Under the oven tray of a bench machine we need a heat barrier, to shield a motor and a moving chain below. The tray's underside may reach 300 °C.

It lies in a sheet pan. From the pan's middle, and with z 0 on its inside floor, the pan is 254 wide and 750 long inside, and its side walls end at z 37. The tray's floor rests on the barrier at z 10, with about 4 kg. The tray's outer walls stand at y ±108, and its ledges pass over at z 49.

Wires cross from pan to tray through the side walls at x ±350, in 16 mm holes at z 18 in the pan and z 30 in the tray. Keep the sides free there, from x ±335 outward. We build 400 machines a year, with one barrier each.

At 300 °C foam is out, so this is glass fibre needle felt. The tray sets 10 mm under its floor, and one thickness serves throughout: a single piece is cut flat on a steel-rule die and turned up at the sides when it is laid in the pan.

The sides rise to z 39, 2 mm above the pan's walls and 10 mm short of the tray's ledges. They leave 9 mm to the tray's walls, so the tray drops in without dragging on them.

The turned-up sides are 670 mm long and stop at x ±335, ahead of the wires. The floor runs on as a tongue 196 mm wide, 748 mm long overall, so the tray is still backed at its ends, with 1 mm to spare at each end of the pan. Pan and tray hold the felt in place, so it needs no fasteners.

The model, in FreeCAD:

```python
"""Tray insulation. The pan's inside floor, z 0 in the brief, is at z 121 here."""

import FreeCAD as App
import Part
from FreeCAD import Vector

SHEET = 1
CROSS_X = 376
TRAY_W = 216
PAN_W = 256
PAN_Z = 120
PAN_WING = (190, 157)
PAD = 10
DUCT_X = 350

y, floor, top = PAN_W / 2 - SHEET, PAN_Z + SHEET, PAN_WING[1] + 3
length = 2 * (DUCT_X - 15)


def centred_box(dx, dy, dz, z):
    return Part.makeBox(dx, dy, dz, Vector(-dx / 2, -dy / 2, z))


def low_long_edges(shape):
    low = shape.BoundBox.ZMin + 1
    return [e for e in shape.Edges if e.BoundBox.XLength > 1 and e.BoundBox.ZMax < low]


hollow = centred_box(length, 2 * (y - PAD), top - floor - PAD, floor + PAD)
hollow = hollow.makeFillet(PAD + 1, low_long_edges(hollow))

pad = centred_box(length, 2 * y, top - floor, floor)
pad = pad.makeFillet(2 * PAD + 1, low_long_edges(pad))
pad = pad.cut(hollow)

# the floor runs on under the wire ways, to the pan's ends
runner = centred_box(2 * (CROSS_X - 2 * SHEET), TRAY_W - 2 * PAD, PAD, floor)

result = pad.fuse(runner).removeSplitter()
Part.show(result)
```
